- Houses a camera that watches an infant, at the end of a hand-set linkage.
- Datum: the tilt pivot, with x along its axis. The camera looks along y and sits above the pivot.
- Link below: three fingers, each 3 mm thick with 3.2 mm gaps, their roots 8 mm from the pivot. An M5 thumb screw squeezes the joint. Tilt: 93° each way.
- Camera: board 25 × 25 × 1.6 mm, holes on a 20 mm square. The lens is 14 mm across and its front stands 18.4 mm ahead of the board's front face.
- Back plate: 30 × 32 mm, 2 mm thick, held by two 2.2 mm tapping screws through opposite holes of the board. Its posts press the board forward.
- Bumps and disinfectant wipes.
- Needed: 20 a year.

The box copies the back plate's 30 × 32 mm outline, with 2 mm walls and 26 mm of depth. It is open at the back, so the board goes in lens first and the plate closes it.

Four pillars inside the front wall give the board a flat seat. Two of them have 1.75 mm pilot holes, 10 mm deep, for the tapping screws, so the same two screws hold board and plate. The lens passes through a 15 mm hole and stands about 4 mm out, which keeps the case out of a wide view.

Two 3 mm fingers fit the link's gaps, with round ends of 7.5 mm that clear its roots at 8 mm. The solid neck starts 10 mm from the pivot and widens up to the box. The camera's middle is 33 mm up.

Pillars, neck and fingers in one hollow piece suit powder printing in PA12. It is tough enough for bumps, and needs no mould at 20 a year.

The model, in build123d:

```python
"""Camera case."""

import math
from build123d import *

FINGER_R = 7.5
FINGER_T = 3
FINGER_GAP = 3.2
FINGER_ROOT = 8
CAMERA_W, CAMERA_H, CAMERA_D, CAMERA_WALL, CAMERA_UP = 30, 32, 28, 2, 33
CAMERA_PITCH = 20
CAMERA_BOARD_Y = -2
LENS_D = 14
CAMERA_SCREWS = [(-CAMERA_PITCH / 2, -CAMERA_PITCH / 2), (CAMERA_PITCH / 2, CAMERA_PITCH / 2)]
PCB_T = 1.6
CLEAR = {2.5: 2.9, 3: 3.4, 4: 4.5, 5: 5.5}  # ISO 273 medium
DOWN = (Align.CENTER, Align.CENTER, Align.MAX)


def rectangle(x0, x1, y0, y1, r=0):
    return [(x0, y0, r), (x1, y0, r), (x1, y1, r), (x0, y1, r)]


def grid(pitch, at=(0, 0)):
    return [(at[0] + x * pitch[0] / 2, at[1] + y * pitch[1] / 2) for x in (-1, 1) for y in (-1, 1)]


def corners(points, closed=True):
    """Each corner as (point, way in, way out, turn in radians to the left, radius)."""
    flat, out = [Vector(p[0], p[1]) for p in points], []
    for k, p in enumerate(flat):
        come, go = (p - flat[k - 1]).normalized(), (flat[(k + 1) % len(flat)] - p).normalized()
        if not closed and k in (0, len(flat) - 1):
            come = go = go if k == 0 else come
        out.append((p, come, go, math.atan2(come.cross(go).Z, come.dot(go)), points[k][2] if len(points[k]) > 2 else 0))
    return out


def outline(points):
    with BuildSketch(mode=Mode.PRIVATE) as sketch:
        with BuildLine():
            cuts = [(p - come * (r * math.tan(abs(turn) / 2)), p + go * (r * math.tan(abs(turn) / 2)), come) for p, come, go, turn, r in corners(points)]
            for (start, end, come), (following, _, _) in zip(cuts, cuts[1:] + cuts[:1]):
                if (end - start).length > 1e-6:
                    TangentArc(start, end, tangent=come)
                if (following - end).length > 1e-6:
                    Line(end, following)
        make_face()
    return sketch.sketch


def bore(spots, d, plane=Plane.XY, depth=None):
    """Holes in the piece that is being built: right through, or so deep below the plane."""
    with Locations(*[plane.location * Pos(x, y) for x, y in spots]):
        Cylinder(d / 2, depth or 1200, align=DOWN if depth else Align.CENTER, mode=Mode.SUBTRACT)


def fingers(place, at, root):
    """Fingers about the place's x axis, from their round ends to z = root."""
    with BuildSketch(mode=Mode.PRIVATE) as finger:
        Circle(FINGER_R)
        with Locations((0, root / 2)):
            Rectangle(2 * FINGER_R, abs(root))
        Circle(CLEAR[5] / 2, mode=Mode.SUBTRACT)
    for x in at:
        extrude(place * (Plane.YZ.offset(x - FINGER_T / 2) * finger.sketch), FINGER_T)


def two_fingers():
    fingers(Location(), (-(FINGER_T + FINGER_GAP) / 2, (FINGER_T + FINGER_GAP) / 2), FINGER_ROOT + 2)


CAMERA_BACK_Y = CAMERA_WALL - CAMERA_D / 2


def camera_box():
    """Looks along +y, and is open at the back."""
    with BuildPart() as box:
        extrude(Plane.XZ.offset(-CAMERA_BACK_Y) * outline(rectangle(-CAMERA_W / 2, CAMERA_W / 2, -CAMERA_H / 2, CAMERA_H / 2, 2)), CAMERA_WALL - CAMERA_D)
        fillet(box.faces().sort_by(Axis.Y)[-1].edges(), 1)
        Box(CAMERA_W - 2 * CAMERA_WALL, CAMERA_D - 2 * CAMERA_WALL, CAMERA_H - 2 * CAMERA_WALL, mode=Mode.SUBTRACT)
        seat = Plane.XZ.offset(-CAMERA_BOARD_Y - PCB_T)
        with Locations(*[seat.location * Pos(x * 1.06, z * 1.1) for x, z in grid((CAMERA_PITCH, CAMERA_PITCH))]):
            Box(6, 7, CAMERA_D / 2 - CAMERA_BOARD_Y - PCB_T - 1, align=DOWN)
        bore(CAMERA_SCREWS, 1.75, seat, 10)
        bore([(0, 0)], LENS_D + 1, Plane.XZ)
    return box.part


with BuildPart() as case:
    with Locations((0, 0, CAMERA_UP)):
        add(camera_box())
    with BuildSketch(Plane.XY.offset(FINGER_ROOT + 2)):
        Rectangle(2 * FINGER_R, 2 * FINGER_R)
    with BuildSketch(Plane((0, CAMERA_WALL / 2, CAMERA_UP - CAMERA_H / 2))):
        Rectangle(CAMERA_W - 6, CAMERA_D - 6)
    loft()
    two_fingers()

result = case.part
```
